A humanoid robot's upper body turns on a vertical waist drive. This part joins the drive's case to the two upright side plates of the torso. Datum: the drive's axis and the underside of its 126 mm shoulder; y points to the rear.

- The drive comes in from above. Below its shoulder, a nose of 100 mm diameter reaches 16 mm down.
- Eight M6 threads open downward in the shoulder, on a 114 mm circle, the first 22.5° from the front.
- A bracket turns directly under the nose's end, so nothing may reach 16 mm below the datum.
- The side plates are 8 mm thick. Their inner faces stand at x = ±68 mm, and their lower ends, 15 mm below the datum, run from y = -44 to 74 mm.
- The drive's peak torque is 398 N m about its axis. The tilting drive below it puts as much on the part fore and aft.
- Indoor use; 50 a year.

The part is a flat plate between three neighbours, so I mill it from 6061 plate. It is 15 mm thick, which leaves 1 mm to the turning bracket.

A 100 mm bore centres the drive's nose. The eight M6 screws come from below. They grip 9 mm, and their heads lie in 6 mm counterbores, so they end flush.

The plate fills the 136 mm between the side plates. Each edge has three M5 threads, 13 mm deep. Two of them sit at y = ±8, in the gap between the drive's screws.

Screws in clearance holes would let the joint creep under reversing torque, so two 6 mm dowels on each side carry it. About the axis, 398 / 0.136 gives 2.9 kN a side, or 1.5 kN a dowel. The dowels stand 102 mm apart, so tilting puts 398 / 2 / 0.102 = 2.0 kN on each. Both at once make 2.4 kN, or about 86 MPa in shear.

CAD program (FreeCAD, mm):

```python
"""Torso base. The brief's datum, the underside of the drive's shoulder, lies at z = 898."""

import math
import FreeCAD as App
import Part
from FreeCAD import Vector

WAIST_TOP = 882
SIDES = {1: "left", -1: "right"}
DOWN, LEFT = Vector(0, 0, -1), Vector(1, 0, 0)
PITCH = {2: 0.4, 2.5: 0.45, 3: 0.5, 4: 0.7, 5: 0.8, 6: 1, 8: 1.25}
CLEAR = {2: 2.4, 2.5: 2.9, 3: 3.4, 4: 4.5, 5: 5.5, 6: 6.6}
COUNTERBORE = {2: 4.5, 2.5: 5.1, 3: 6.1, 4: 8.1, 5: 10, 6: 11}
LEAD_IN = 0.5


def polar(r, angle):
    return r * math.cos(math.radians(angle)), r * math.sin(math.radians(angle))


def outline(circles, z):
    """A face drawn counter-clockwise as a taut belt round circles (u, v, r); a negative r is a hollow, 0 a sharp corner."""
    normals, edges = [], []
    for (u, v, r), (u2, v2, r2) in zip(circles, circles[1:] + circles[:1]):
        normals.append(math.atan2(v2 - v, u2 - u) - math.acos(max(-1, min(1, (r - r2) / math.hypot(u2 - u, v2 - v)))))
    on = lambda c, a: Vector(c[0] + c[2] * math.cos(a), c[1] + c[2] * math.sin(a), z)
    for k, c in enumerate(circles):
        a, b, following = normals[k - 1], normals[k], circles[(k + 1) % len(circles)]
        sweep = (b - a) % math.tau if c[2] > 0 else -((a - b) % math.tau)
        if (on(c, a) - on(c, b)).Length > 1e-5:
            edges.append(Part.Arc(on(c, a), on(c, a + sweep / 2), on(c, b)).toShape())
        if (on(c, b) - on(following, b)).Length > 1e-5:
            edges.append(Part.LineSegment(on(c, b), on(following, b)).toShape())
    return Part.Face(Part.Wire(edges))


def drill(shape, places, d, depth, above=0):
    """Holes at places (point, way that the face looks)."""
    for point, way in places:
        shape = shape.cut(Part.makeCylinder(d / 2, depth + above, point - way * depth, way))
    return shape


def bore(shape, z, d, depth, lead=LEAD_IN):
    """A seat with a lead-in."""
    corners = [(0, -depth), (d / 2, -depth), (d / 2, -lead), (d / 2 + lead, 0), (0, 0), (0, -depth)]
    profile = Part.Face(Part.makePolygon([Vector(r, 0, z + h) for r, h in corners]))
    return shape.cut(profile.revolve(Vector(0, 0, 0), Vector(0, 0, 1), 360))


def tap(shape, places, m, depth):
    shape = drill(shape, places, m, depth)
    return drill(shape, places, round(m - PITCH[m], 2), depth + 3 * PITCH[m])


def clear(shape, places, m, grip, sunk=0):
    """Clearance holes under the heads' seats, with counterbores above them."""
    shape = drill(shape, places, CLEAR[m], grip)
    if sunk:
        shape = drill(shape, places, COUNTERBORE[m], 0, sunk)
    return shape


LEG_NOSE_D = 100  # pilot in the link that holds it
LEG_NOSE_L = 16
LEG_GRIP = 9  # of a link under the screw heads
LEG_SCREW = 6
LEG_MOUNT_CIRCLE = 114
LEG_MOUNT_COUNT = 8

LEG_RING = 66
LEG_PLATE = 15
FRAME_X = 68
BASE_TOP = WAIST_TOP + LEG_NOSE_L
BASE_SCREWS = [Vector(FRAME_X, y, BASE_TOP - LEG_PLATE / 2) for y in (-8, 8, 42)]
BASE_FRONT, BASE_REAR = -44, 74
BASE_DOWELS = [Vector(FRAME_X, y, BASE_TOP - LEG_PLATE / 2) for y in (BASE_FRONT + 8, BASE_REAR - 8)]  # they carry the waist's torque into the side plates


def both(points):
    return [(Vector(side * p.x, p.y, p.z), LEFT * side) for p in points for side in SIDES]


base = outline([(0, 0, LEG_RING), (FRAME_X, BASE_FRONT, 0), (FRAME_X, BASE_REAR, 0), (FRAME_X - 18, BASE_REAR, 0), (0, LEG_RING + 100, -100), (18 - FRAME_X, BASE_REAR, 0), (-FRAME_X, BASE_REAR, 0), (-FRAME_X, BASE_FRONT, 0)], BASE_TOP - LEG_PLATE).extrude(Vector(0, 0, LEG_PLATE))

# Pilot and screw holes for the module
base = bore(base, BASE_TOP, LEG_NOSE_D, LEG_PLATE)
mount_screws = [(Vector(*polar(LEG_MOUNT_CIRCLE / 2, (k + 0.5) * 360 / LEG_MOUNT_COUNT), BASE_TOP - LEG_GRIP), DOWN) for k in range(LEG_MOUNT_COUNT)]
base = clear(base, mount_screws, LEG_SCREW, LEG_GRIP, LEG_PLATE - LEG_GRIP)

base = tap(base, both(BASE_SCREWS), 5, 13)
base = drill(base, both(BASE_DOWELS), 6 - 0.02, 13)

result = base
Part.show(result)
```
